Two folding propeller blades have to be carried on the flat top of a drone's motor, which turns at up to 4,200 rpm. From the motor's axis, the blades pivot 35 mm to either side; each root is 22 mm across and 8 mm thick with a 13 mm bore, runs between two plastic washers of 14 x 22 x 1 mm and pulls outward with 2 kN at full speed. They should fold back at least 100° each way and then meet a stop, and an O-ring of 17 x 2 mm under each root gives friction. A 3 mm plate ties the pivots together on top. The shaft's head, 16 mm across, stands 2 mm proud of the motor, which has M3 threads at (±9, ±13.5). Torque peaks at 5.5 N m and lift at 150 N. Dust and rain; 800 a year.

The blades' pull decides this piece. I mill each pivot as a 12.8 mm trunnion in one with the 7 mm base, so that the pull doesn't bend a screw. Taken as free at the top, the trunnion sees 2 kN x 5.2 mm over 201 mm³, about 52 MPa, which is low for 6061-T6 under a load that comes back with every flight. A 1 mm radius eases its root.

The trunnion stands 10.2 mm high. That is root and washers plus 0.2 mm, so the top plate clamps on the trunnion and not on the blade. An M5 thread in its end takes the plate's bolt. A groove 1.4 mm deep leaves the O-ring proud enough to press on the washer.

A block of 40 x 18 mm, 5 mm high, stands between the blades and stops them at about 113°. Underneath, a 16.1 mm recess centres the hub on the shaft's head.

CAD program (FreeCAD, mm):

```python
"""Hub. Each blade swings on a trunnion, on which its bolt clamps the hub plate; the block between them stops the fold.
A blade's pull of 2 kN at full speed gives a nominal 52 MPa at the trunnion's root; the surface of the 1 mm radius there sees more."""

import FreeCAD as App
import Part
from FreeCAD import Vector

PITCH = {3: 0.5, 4: 0.7, 5: 0.8, 6: 1, 8: 1.25, 12: 1.75}
CORE = {3: 2.5, 4: 3.3, 5: 4.2, 6: 5, 8: 6.8, 12: 10.2}
CLEAR = {3: 3.4, 4: 4.5, 5: 5.5}
LEAD_IN = 0.5
CORD_D = 2
SHAFT_HEAD = (16, 2)
HUB_SPOTS = [(sx * 9, sy * 13.5) for sx in (1, -1) for sy in (1, -1)]
HUB_D, HUB_T, HUB_BLOCK, HUB_BLOCK_H, HUB_BLOCK_R = 42, 7, (40, 18), 5, 2
PIVOT_X = 35
BLADE_ROOT_T = 8
HUB_END_R = 13
BLADE_BORE, BLADE_PLAY, WASHER_T, TRUNNION_FILLET = 13, 0.2, 1, 1
BLADE_RING, BLADE_GROOVE = 17, (2.5, 1.4)   # the O-ring that presses each blade between its washers
TRUNNION_D, TRUNNION_H = BLADE_BORE - BLADE_PLAY, BLADE_PLAY + BLADE_ROOT_T + 2 * WASHER_T


def discs(d, z, height, spots):
    """Upright cylinders that stand on level z."""
    return [Part.makeCylinder(d / 2, height, Vector(x, y, z)) for x, y in spots]


def slot(length, width, height):
    x, r = (length - width) / 2, width / 2
    wire = Part.Wire([
        Part.LineSegment(Vector(-x, -r, 0), Vector(x, -r, 0)).toShape(),
        Part.Arc(Vector(x, -r, 0), Vector(x + r, 0, 0), Vector(x, r, 0)).toShape(),
        Part.LineSegment(Vector(x, r, 0), Vector(-x, r, 0)).toShape(),
        Part.Arc(Vector(-x, r, 0), Vector(-x - r, 0, 0), Vector(-x, -r, 0)).toShape(),
    ])
    return Part.Face(wire).extrude(Vector(0, 0, height))


def upright(edges):
    return [e for e in edges if e.BoundBox.ZLength > 1]


def tapped(shape, d, depth, spots, z):
    """Blind threads down from level z, drilled three pitches deeper."""
    drilled = depth + 3 * PITCH[d]
    shape = shape.cut(discs(d, z - depth, depth, spots))
    return shape.cut(discs(CORE[d], z - drilled, drilled, spots))


def seat(d, depth):
    """A bore up from the underside, with its lead-in."""
    lead_in = Part.makeCone(d / 2 + LEAD_IN, d / 2, LEAD_IN)
    bore = Part.makeCylinder(d / 2, depth - LEAD_IN, Vector(0, 0, LEAD_IN))
    return lead_in.fuse(bore)


PIVOT_SPOTS = [(PIVOT_X, 0), (-PIVOT_X, 0)]
TOP = HUB_T + TRUNNION_H

hub = slot(2 * (PIVOT_X + HUB_END_R), 2 * HUB_END_R, HUB_T)
hub = hub.fuse(Part.makeCylinder(HUB_D / 2, HUB_T)).removeSplitter()
hub = hub.makeFillet(10, [e for e in upright(hub.Edges)
                          if abs(e.CenterOfMass.x) < HUB_D / 2
                          and abs(abs(e.CenterOfMass.y) - HUB_END_R) < 0.01])

block = Part.makeBox(*HUB_BLOCK, HUB_T + HUB_BLOCK_H, Vector(-HUB_BLOCK[0] / 2, -HUB_BLOCK[1] / 2, 0))
block = block.makeFillet(HUB_BLOCK_R, upright(block.Edges))
hub = hub.fuse(block).removeSplitter()

hub = hub.cut(seat(SHAFT_HEAD[0] + 0.1, SHAFT_HEAD[1] + 0.5))
hub = hub.cut(discs(CLEAR[3], 0, HUB_T, HUB_SPOTS))

for x, y in PIVOT_SPOTS:
    base = Vector(x, y, HUB_T - BLADE_GROOVE[1])
    outer = Part.makeCylinder((BLADE_RING + CORD_D + BLADE_GROOVE[0]) / 2, BLADE_GROOVE[1], base)
    inner = Part.makeCylinder((BLADE_RING + CORD_D - BLADE_GROOVE[0]) / 2, BLADE_GROOVE[1], base)
    hub = hub.cut(outer.cut(inner))

hub = hub.fuse(discs(TRUNNION_D, 0, TOP, PIVOT_SPOTS)).removeSplitter()
hub = hub.makeChamfer(0.3, [e for e in hub.Edges if abs(e.CenterOfMass.z - TOP) < 0.01])
hub = hub.makeFillet(TRUNNION_FILLET, [e for e in hub.Edges
                                       if isinstance(e.Curve, Part.Circle)
                                       and abs(2 * e.Curve.Radius - TRUNNION_D) < 0.01
                                       and abs(e.CenterOfMass.z - HUB_T) < 0.01])
hub = tapped(hub, 5, 11, PIVOT_SPOTS, TOP)

result = hub.removeSplitter()
Part.show(result)
```
